- Four of these hold an electronics deck above the floor plate of a walker's base.
- Datum: top of the floor plate. The deck's underside is parallel to it, 104.5 mm above.
- Each end meets a 5.5 mm hole for an M5 x 12 screw. The floor is 4 mm thick, the deck 1.5 mm.
- A motor driver's foot stands 8 mm from the axis of each rear pillar.
- Load: about 1 kg of electronics on the deck, and now and then a hand leaning with 200 N, at worst all on one pillar.
- Eight a year, dry indoor use.

The load hardly matters: 200 N on a 10 mm bar is 2.5 MPa. What counts is equal length, square ends and room for a thread.

I use bright 6061 bar of 10 mm diameter as it comes, faced to 104.5 mm. It leaves 3 mm to the motor driver and 2.5 mm of wall round an M5 thread.

Both ends are tapped 12 mm deep. The deck's screw enters by 10.5 mm and the floor's by 8 mm, so neither bottoms. The two ends are alike, and the pillar can't be fitted the wrong way up.

CAD program (build123d, mm):

```python
"""Pillar."""

from build123d import *

DECK_W = 106
DECK_T = 1.5
PILLAR_D = 10
PITCH = {2: 0.4, 3: 0.5, 4: 0.7, 5: 0.8, 6: 1, 8: 1.25}
DOWN, UP = (Align.CENTER, Align.CENTER, Align.MAX), (Align.CENTER, Align.CENTER, Align.MIN)
FLIP = Rot(180, 0, 0)


def drilled(d, depth):
    """A blind hole down from each current location, ending in the drill's point."""
    with BuildPart() as hole:
        with BuildSketch(Plane.XZ):
            Polygon((0, 0), (0, -depth - 0.3 * d), (d / 2, -depth), (d / 2, 0), align=None)
        revolve()
    add(hole.part, mode=Mode.SUBTRACT)


def tapped(d, depth):
    """A blind thread down from each current location, drilled three pitches deeper."""
    drilled(d - PITCH[d], depth + 3 * PITCH[d])
    Cylinder(d / 2, depth, align=DOWN, mode=Mode.SUBTRACT)


height = DECK_W - DECK_T
with BuildPart() as pillar:
    Cylinder(PILLAR_D / 2, height, align=UP)
    with Locations(FLIP, Pos(0, 0, height)):
        tapped(5, 12)

result = pillar.part
```
